On top of a circuit breaker, 230 V control blades stand in a row of terminal blocks on a steel rail. A piece is needed that closes the left end of this row and of the wiring space under it, and helps to guide the cradle's plugs onto the blades.

Sizes count from the lower screw hole, in the front face of the rail's upright web.

- Rail web: 2 mm thick, with two 4 mm holes, one 20 mm above the other. It ends 7.6 mm to the left.
- Last terminal block: ends 10.8 mm to the left; top 54 mm up; from 51.7 mm ahead to 2 mm behind.
- Blade tips: 64 mm up.
- Cradle's plugs: they slide onto the blades from behind, as the breaker is pushed in.
- Front cover: its side wall ends 42 mm ahead, and its roof lies 11.7 mm below.
- Fingers must not reach the wiring from the side.
- Indoors; the material must not spread a fire.
- 4,000 a year.

What is asked for is mostly a wall, with something to hold it and something to guide a plug. Injection moulding in glass-filled polyamide makes all three in one insulating piece. It must be a flame-retardant grade, UL 94 V-0, as the plain one burns on once lit.

- The wall is 3 mm thick and stands 0.2 mm outside the last block. It starts 1 mm behind the cover's side wall and 0.3 mm above its roof, so no finger gets in.
- It reaches 67 mm up, 3 mm past the blade tips, so a sideways knock meets the wall before the blades.
- Two ribs, 2 mm wide and 2 mm high, guide the plug. They run front to back, 38 mm long: upright ribs would lie across the plug's way, and one that comes in too far left could catch on their square sides. Both ends slope at 45°, which leads in a plug that is up to 2 mm too far left. The lower rib begins 1 mm above the block's top, so it doesn't touch it; the upper one ends level with the blade tips.
- Two bosses, about 13 mm long, reach inward to the rail's holes. Each widens into the wall, which stiffens it, and is cored where it would be thick. Their 2.8 mm holes take tapping screws from behind the rail, so no screw shows from the front.

The model, in build123d:

```python
"""Left ear. x runs to the rear, y to the left and z up; the lower screw hole, in the front face of the rail's web, lies at (135, 137, 362)."""

import math
from functools import cache
from build123d import *

DRAFT = 0.5
WING_Z = (3.6, 350.3)
BAND_X = (83, 93)
RAIL_X = (92, 137)
RAIL_T = 2
EAR_Y, EAR_TOP, EAR_SCREW_Y, EAR_SCREW_Z = (148, 151), 429, 137, (362, 382)


def about(middle, size):
    return middle - size / 2, middle + size / 2


def polar(centre, radius, angle):
    return centre[0] + radius * math.cos(math.radians(angle)), centre[1] + radius * math.sin(math.radians(angle))


def heading(a, b):
    return math.degrees(math.atan2(b[1] - a[1], b[0] - a[0]))


CUT = Mode.SUBTRACT
X, Y, Z = Vector(1, 0, 0), Vector(0, 1, 0), Vector(0, 0, 1)


def belt(*discs):
    """The outline drawn tight, anticlockwise, round (centre, radius) discs; a negative radius is a hollow, none a corner."""
    runs = []
    for (a, ra), (b, rb) in zip(discs, discs[1:] + discs[:1]):
        out = heading(a, b) - 90 + math.degrees(math.asin(max(-1, min(1, round((ra - rb) / math.dist(a, b), 12)))))
        runs.append((polar(a, ra, out), polar(b, rb, out), out))
    edges = []
    for (centre, r), (_, arrive, before), (leave, reach, after) in zip(discs, runs[-1:] + runs, runs):
        if r:
            turn = (after - before) % 360 if r > 0 else -((before - after) % 360)
            edges.append(Edge.make_three_point_arc(arrive, polar(centre, r, before + turn / 2), leave))
        if math.dist(leave, reach) > 1e-5:
            edges.append(Edge.make_line(leave, reach))
    return Face(Wire(edges))


def drawn(face, way, draft):
    """A face extruded along a vector, with draft on its walls."""
    solid = Solid.extrude(face, way)
    walls = [wall for wall in solid.faces() if abs(wall.normal_at().dot(way)) < 1e-4]
    return solid.draft(walls, Plane(face.center(), z_dir=way), draft) if draft else solid


def block(x, y, z, pull="z", draft=0.0, r=0.0, mode=Mode.ADD):
    """A block between pairs of coordinates. Along pull it tapers from the first to the second; r rounds the edges that run that way."""
    spans, k = (x, y, z), "xyz".index(pull)
    way = (X, Y, Z)[k] * (spans[k][1] - spans[k][0])
    root = Plane([s[0] if i == k else sum(s) / 2 for i, s in enumerate(spans)], x_dir=(X, Y, Z)[k - 2], z_dir=way)
    face = Face.make_rect(*(abs(s[1] - s[0]) for s in (spans[k - 2], spans[k - 1])))
    face = root * (face.fillet_2d(r, face.vertices()) if r else face)
    add(drawn(face, way, draft), mode=mode)


def rods(d, axis, span, *centres, draft=0.0, mode=Mode.ADD):
    """Round bosses or holes along an axis; centres give the two other coordinates. They taper from the span's first end."""
    k, length = "xyz".index(axis), abs(span[1] - span[0])
    roots = [Plane((*c[:k], span[0], *c[k:]), z_dir=(X, Y, Z)[k] * (span[1] - span[0])) for c in centres]
    tip = d / 2 - length * math.tan(math.radians(draft))
    add([Solid.make_cone(d / 2, tip, length, p) if draft else Solid.make_cylinder(d / 2, length, p) for p in roots], mode=mode)


def prism(face, axis, span, mode=Mode.ADD, draft=0.0):
    """An outline in the two other coordinates, extruded along the axis. It tapers from the span's first end."""
    k = "xyz".index(axis)
    plane = (Plane.YZ.offset(span[0]), Plane.XZ.offset(-span[0]), Plane.XY.offset(span[0]))[k]
    add(drawn(plane * face, (X, Y, Z)[k] * (span[1] - span[0]), draft), mode=mode)


@cache
def make_left_ear():
    x, seat = (BAND_X[1] + 1, RAIL_X[1]), RAIL_X[1] - RAIL_T
    with BuildPart() as ear:
        block(x, EAR_Y, (WING_Z[1] + 0.3, EAR_TOP), "y", 1, 2.5)
        block((104, 126), (EAR_Y[1], EAR_Y[1] - 0.6), about(414.5, 1.5), "y", 2, mode=CUT)
        front, back, face = x[0] + 2.5, x[1] - 2.5, EAR_Y[0]
        for z in (418, 425):  # ribs that guide the cradle's plugs; their sloped ends lead them in
            with BuildPart():
                prism(belt(((front + 2, face - 2), 0), ((back - 2, face - 2), 0), ((back, face), 0), ((front, face), 0)), "z", about(z, 3))
                block(x, (face, face - 2), about(z, 2), "y", 2, mode=Mode.INTERSECT)
        for z in EAR_SCREW_Z:
            prism(belt(((EAR_SCREW_Y, z), 3.5), ((EAR_Y[0], z - 3.7), 0), ((EAR_Y[0], z + 3.7), 0)), "x", (122, seat))
            block((110, 122.3), (EAR_SCREW_Y - 5, EAR_Y[0]), about(z, 12), "y", 1, mode=CUT)
            block((seat, 124.3), (EAR_SCREW_Y + 3.3, EAR_Y[0] - 0.1), about(z, 3.8), "x", DRAFT, 0.5, CUT)
            rods(2.8, "x", (seat, 122), (EAR_SCREW_Y, z), draft=DRAFT, mode=CUT)
    return ear.part


result = make_left_ear()
```
